Three joints of a press's toggle use this pin. At each, a welded lever or arm swings between two flat plates.

- The middle member has a reamed 10 mm bore, 25 mm long, and must turn freely on the pin.
- The plates are 5 mm thick with reamed 8.0 mm holes. Their inner faces must stay 26 mm apart.
- The near plate is fixed to the pin on the bench. The far plate goes on by hand afterwards and must come off again for service.
- Worst load: 2940 N across the pin, from the middle member to both plates.
- Slow swings of up to 125° or so, some 100 a day for five years, with little grease.
- Needed: 1200 a year.

Holding the plates apart and carrying the swinging member are both done by one thick middle: 9.95 mm in diameter and 26 mm long. Its shoulders set the plates' distance, and it has 0.05 mm of play in the bore.

The near end is 8.04 mm, a press fit in the 8.0 mm hole, and is as long as the plate is thick. The far end is 7.95 mm, so the plate slips on. A groove 6 mm in diameter and 0.8 mm wide takes an E-clip and leaves the plate up to 0.3 mm of play: 0.2 mm between plate and groove, and 0.1 mm because the clip is 0.7 mm thick. Beyond it a 1.5 mm land backs the clip.

Each end carries 1470 N on 50 mm², a shear of 29 MPa; bending in the middle reaches about 140 MPa. C45 steel has ample strength for both. The pin is turned from bar, chamfered 0.5 mm at the ends and blackened, which hardly changes the fits.

The model, in CadQuery:

```python
"""Toggle pin. Pressed into the near plate on the bench; the far plate slips on behind a clip."""

import cadquery as cq

PLATE = 5
EDGE = 0.5
TUBE = 25
END_PLAY = 0.5
PIN_D = 8
JOURNAL_D = 9.95
PRESSED_D = 8.04
SLIP_D, CLIP_D, CLIP_W, CLIP_PLAY, CLIP_LAND = 7.95, 6, 0.8, 0.2, 1.5  # the far end takes an E-clip DIN 6799
INNER_W = TUBE + 2 * END_PLAY
CLIP_Y = INNER_W / 2 + PLATE + CLIP_PLAY

pin = (
    cq.Workplane("XY")
    .circle(JOURNAL_D / 2)
    .extrude(INNER_W / 2, both=True)
    .faces(">Z")
    .workplane()
    .circle(PRESSED_D / 2)
    .extrude(PLATE)
    .faces("<Z")
    .workplane()
    .circle(SLIP_D / 2)
    .extrude(CLIP_Y + CLIP_W + CLIP_LAND - INNER_W / 2)
    .faces("<Z or >Z")
    .edges()
    .chamfer(EDGE)
)

clip_groove = (
    cq.Workplane("XY", origin=(0, 0, -CLIP_Y))
    .circle(PIN_D)
    .circle(CLIP_D / 2)
    .extrude(-CLIP_W)
)

result = pin.cut(clip_groove)
```
